The shaft carries a small motor's rotor and takes the customer's pinion or impeller. Positions are from the mounting face, positive to the rear.

- Output: round, 2 mm +0/-0.01, standing 11.5 mm out of the face.
- Bushes: sintered bronze, 2.02 mm bore, at -1.2 to 2.2 and at 17.0 to 20.4. Up to 8,700 rpm, both ways, for life.
- Rotor parts: a core and two spacers with bores of 2.000 to 2.010 mm, between 2.45 and 16.55. They are pressed on from both ends and must not slip.
- Loads: 3 N sideways at -9.5; 20 mN m of torque; 50 N along the axis at the tip.
- The rear end may be backed by an anvil level with the housing's rear boss, at 20.5.
- Dry indoor air, without further protection.
- 200,000 a year.

Two fits share one bar: running journals, and a seat that grips. The journals are ground to 1.990–1.996 mm, which also meets the output limit. Between them the seat is 2.014–2.020 mm, so core and spacers are 0.004 to 0.020 mm tight yet pass over the journals without touching. Tapers 0.2 mm long lead onto the seat from both ends.

I use 420 stainless: it hardens through for wear in the bushes and needs no plating that would upset the fits. Wire is straightened, cut, chamfered and hardened, then plunge-ground centreless, so one dressed wheel forms journals and seat together.

The side load bends the shaft with 3 x 10.125 = 30.4 N mm at the front bush, which is 39 MPa. The torque adds 13 MPa in shear. Neither calls for a thicker shaft.

The length is 32 mm, from the output tip to 20.5, flush with the anvil. Both ends have 0.25 mm chamfers, and the front one leads the pinion on.

CAD program (FreeCAD, mm):

```python
"""Shaft."""

import FreeCAD as App
import Part
from FreeCAD import Vector

SHEET = 0.7
BODY_L = 19.0
COVER_SHEET = 0.5
FLANGE_H = 1.5
SHAFT_D, SHAFT_OUT, SHAFT_CHAMFER = 1.99, 11.5, 0.25
SHAFT_L, SEAT_D, SEAT_LEAD = 32.0, 2.015, 0.2  # the seat is 2 s6, in bores of H7
WASHER_T = 0.25
END_PLAY = 0.2
FRONT_THRUST = SHEET + FLANGE_H
REAR_THRUST = BODY_L - COVER_SHEET - FLANGE_H
FRONT_SPACER_AT = FRONT_THRUST + WASHER_T
REAR_WASHER_AT = REAR_THRUST - END_PLAY - WASHER_T


def section(corners):
    """A half section (radius, depth) to revolve about the axis."""
    points = [Vector(radius, 0, depth) for radius, depth in corners]
    return Part.Face(Part.makePolygon(points + points[:1]))


SHAFT_PROFILE = [(SHAFT_D / 2 - SHAFT_CHAMFER, -SHAFT_OUT), (SHAFT_D / 2, -SHAFT_OUT + SHAFT_CHAMFER),
                 (SHAFT_D / 2, FRONT_SPACER_AT), (SEAT_D / 2, FRONT_SPACER_AT + SEAT_LEAD),
                 (SEAT_D / 2, REAR_WASHER_AT - SEAT_LEAD), (SHAFT_D / 2, REAR_WASHER_AT),
                 (SHAFT_D / 2, SHAFT_L - SHAFT_OUT - SHAFT_CHAMFER), (SHAFT_D / 2 - SHAFT_CHAMFER, SHAFT_L - SHAFT_OUT)]

shaft = section([(0, -SHAFT_OUT), *SHAFT_PROFILE, (0, SHAFT_L - SHAFT_OUT)]).revolve(Vector(0, 0, 0), Vector(0, 0, 1), 360)

result = shaft
Part.show(result)
```
